A small float carries the radio of a pool robot on the surface, at the end of a thin line. This is its upper half. The lower half is a tub, 126 x 38 mm at the seam with corners of 15 mm radius. From its edge a tongue stands up 2 mm, set in 1.25 mm from the outside and 1.25 mm thick. The two halves are joined for good and must stay watertight.

The radio's board is fixed in the tub, 8 mm below the seam, and its 2.4 GHz signal leaves through the cap. The line is anchored in the tub as well, so the cap takes no pull beyond a hand's grip. It has to help the float ride high, be easy to spot and pleasant to hold, and lie in full sun all summer. 20,000 a year.

Radio waves must pass and the sun must not harm it, so the cap is white ASA, which can also be welded to a tub of the same plastic. It is injection moulded with a wall of 2.5 mm.

The cap rises 22 mm above the seam, and that hollow volume gives the float freeboard. The upper edge is rounded by 13 mm, which suits the hand and leaves no corner to catch. Its sides have 2° of draft.

A step inside the rim takes the tub's tongue with 0.1 mm of side clearance. The outer edge stops 0.8 mm above the seam, so the tongue meets the cap first and the weld forms there, out of sight. What remains outside is an even, narrow groove.

A flat step on the flat top of the tongue would give an ultrasonic weld, the usual way at this number, no edge to start melting on, and couldn't be trusted to be watertight. So the step has a pointed ridge all round, 0.5 mm high and 1 mm wide at its foot, over the middle of the tongue. It melts first, and spreads over the tongue as the cap sinks the last 0.5 mm to its place.

There are no bosses or ribs inside, because board and line are held by the tub. The mould parts at the seam, without slides.

The part in CadQuery (millimetres):

```python
"""Float cap."""

import math
import cadquery as cq

THIN = 2.5  # the cap's wall
FLOAT_W = 126
FLOAT_H = 38
FLOAT_R = 15
FLOAT_CAP = 22
FLOAT_SEAM = 0.8
RIDGE, RIDGE_IN = 0.5, 1.9  # the weld's ridge: its height, and how far its edge lies inside the float's outline


def slope(degrees):
    return math.tan(math.radians(degrees))


def outline(inset=0.0):
    """The float's outline, moved in by inset."""
    return (
        cq.Sketch()
        .rect(FLOAT_W - 2 * inset, FLOAT_H - 2 * inset)
        .vertices()
        .fillet(FLOAT_R - inset)
    )


def pad(start, end, draft, inset=0.0):
    """The outline lofted from height start to end, narrowing by its draft."""
    end_inset = inset + abs(end - start) * slope(draft)
    return (
        cq.Workplane("XY", origin=(0, 0, start))
        .placeSketch(
            outline(inset),
            outline(end_inset).moved(cq.Location(cq.Vector(0, 0, end - start))),
        )
        .loft(ruled=True)
    )


outside = pad(0, FLOAT_CAP, 2).faces(">Z").edges().fillet(13)
inside = pad(-3, FLOAT_CAP - THIN, 2, THIN).faces(">Z").edges().fillet(13 - THIN)
step = pad(-1, 2, 2, 1.15)
seam = (
    cq.Workplane("XY", origin=(0, 0, -1))
    .rect(FLOAT_W + 2, FLOAT_H + 2)
    .extrude(FLOAT_SEAM + 1)
)

# the ridge under the step, which melts onto the tongue
ridge = pad(2.1, 1, 45, RIDGE_IN - RIDGE - 0.1).cut(pad(3, 0.5, -45, RIDGE_IN + RIDGE + 1))

cap = outside.cut(inside).cut(step).cut(seam).union(ridge)

result = cap
```
